- Keeps grass, stones and fingers out of a belt drive that hangs under a mower's deck, just above the blades.
- Datum: the cutter's axis, x forward; depths below the deck's underside.
- Pulleys: 84 mm at x 0 and 67 mm at x -257, which slides 12 either way. Both lie at depths from 2.5 to 17.5.
- A hub of 74 mm runs down from the front pulley to the blades.
- Blade bolts sweep past at a depth of 24.5, at a radius of 155.
- Engine bolts with 20 mm washers: at x 101.5, y 0 and at x -51, y ±88. Nuts near the rear pulley begin at y ±80.
- The deck has M6 threads at x -328 and 62, y ±66. Its rear lip is at x -352.
- It must come off for a belt change.
- 500 a year.

Between the pulleys and the blade bolts there are 7 mm. A floor of 2 mm sheet fits: 2 mm below the pulleys and 3 mm above the bolts. That rules out a thick moulding, so I fold a tray from DC01.

It is 418 mm long and 108 mm wide, so the belt and the sliding pulley stay clear of the walls. The side walls end in feet 22 mm wide, which reach y ±76. They take the four M6 bolts and just pass the engine bolts' washers. The end walls stop 0.5 mm short of the deck, so that only the feet bear on it.

Only the hub goes through the floor. Its hole is 78 mm, a gap of 2 mm all round.

The tray is laser-cut, then the feet are folded first, because the raised walls would later be in the way. Gaps at the corners free the bends from each other. Powder coating protects it.

CAD program (build123d, mm):

```python
"""Belt guard. A tray that shuts in the belt and both pulleys; only the adapter's hub passes its floor.
The origin lies 70 mm behind the cutter's axis; z points up, and the deck's underside is at z 205."""

from math import acos, sin, tan
from build123d import *

RIGHT, LEFT = -1, 1
SIDES = (RIGHT, LEFT)
EDGE_BREAK = 0.3  # on the sheet's cut edges, which are brushed in the flat
CLEAR = {3: 3.4, 4: 4.5, 5: 5.5, 6: 6.6, 8: 9, 10: 11}
CUTTER_X = 70
DECK_Z = 208
DECK_T = 3
ADAPTER_HUB = 74
GUARD_T, GUARD_X, GUARD_Y, GUARD_Z, GUARD_FOOT, GUARD_GAP = 2, (-272, 146), 54, 183.5, 22, 2
GUARD_BOLTS = [(x, s * 66) for x in (GUARD_X[0] + 14, GUARD_X[1] - 14) for s in SIDES]


def outline(*corners):
    """A closed sketch through corners (x, y) or (x, y, radius)."""
    if sum(a[0] * b[1] - b[0] * a[1] for a, b in zip(corners, corners[1:] + corners[:1])) < 0:
        corners = corners[::-1]
    points, runs = [Vector(c[0], c[1]) for c in corners], []
    for k, (p, c) in enumerate(zip(points, corners)):
        if len(c) < 3 or not c[2]:
            runs.append([p])
            continue
        u, v = (points[k - 1] - p).normalized(), (points[(k + 1) % len(points)] - p).normalized()
        half = acos(u.dot(v)) / 2
        runs.append([p + u * (c[2] / tan(half)), p + (u + v).normalized() * (c[2] / sin(half) - c[2]), p + v * (c[2] / tan(half))])
    edges = []
    for run, following in zip(runs, runs[1:] + runs[:1]):
        if len(run) == 3:
            edges.append(Edge.make_three_point_arc(*run))
        if (following[0] - run[-1]).length > 1e-6:
            edges.append(Edge.make_line(run[-1], following[0]))
    return Face(Wire(edges))


def folded(path, t, r=None):
    """Section of a sheet t thick that lies to the left of path; bends have the inside radius r, or a corner's own."""
    points = [Vector(p[0], p[1]) for p in path]
    ways = [(b - a).normalized() for a, b in zip(points, points[1:])]
    near, far = [], []
    for k, p in enumerate(points):
        u, v = ways[max(k - 1, 0)], ways[min(k, len(ways) - 1)]
        q = p + Vector(-u.Y - v.Y, u.X + v.X) * (t / (1 + u.dot(v)))
        inside = path[k][2] if len(path[k]) > 2 else r or t
        radii = (0, 0) if k in (0, len(ways)) else (inside + t, inside) if u.cross(v).Z > 0 else (inside, inside + t)
        near.append((p.X, p.Y, radii[0]))
        far.append((q.X, q.Y, radii[1]))
    return outline(*near, *far[::-1])


def brush(part, edge):
    """Breaks the cut edges on both skins of the sheet piece that is being built; round holes keep theirs, and with no edge it stays as the laser leaves it."""
    if not edge:
        return
    beside, skins, cut = {}, part.faces().sort_by(SortBy.AREA)[-2:], []
    for face in part.faces():
        for rim in face.edges():
            beside.setdefault(rim, []).append(face)
    for face in skins:
        for rim in face.edges():
            other, middle = next((f for f in beside[rim] if f != face), face), rim @ 0.5
            if face.normal_at(middle).dot(other.normal_at(middle)) < 0.999:
                cut.append(rim)
            elif other not in skins:
                skins.append(other)
    chamfer([rim for rim in cut if not rim.is_closed], edge)


edge = EDGE_BREAK

(rear, front), top, foot, relief = GUARD_X, DECK_Z - DECK_T - GUARD_T, GUARD_Y + GUARD_FOOT, 2 * GUARD_T + 0.5
with BuildPart() as part:
    with BuildSketch(Plane.YZ.offset(rear + relief)):
        add(folded([(-foot, top), (-GUARD_Y, top), (-GUARD_Y, GUARD_Z), (GUARD_Y, GUARD_Z), (GUARD_Y, top), (foot, top)], GUARD_T))
    extrude(amount=front - rear - 2 * relief)
    with BuildSketch(Plane.XZ):
        add(folded([(rear, top + GUARD_T - 0.5), (rear, GUARD_Z), (front, GUARD_Z), (front, top + GUARD_T - 0.5)], GUARD_T))
    extrude(amount=GUARD_Y - relief, both=True)
    with Locations((CUTTER_X, 0, GUARD_Z + GUARD_T)):
        Hole(ADAPTER_HUB / 2 + GUARD_GAP, GUARD_T)
    with Locations(*[(x, y, top + GUARD_T) for x, y in GUARD_BOLTS]):
        Hole(CLEAR[6] / 2, GUARD_T)
    brush(part, edge)

result = part.part
```
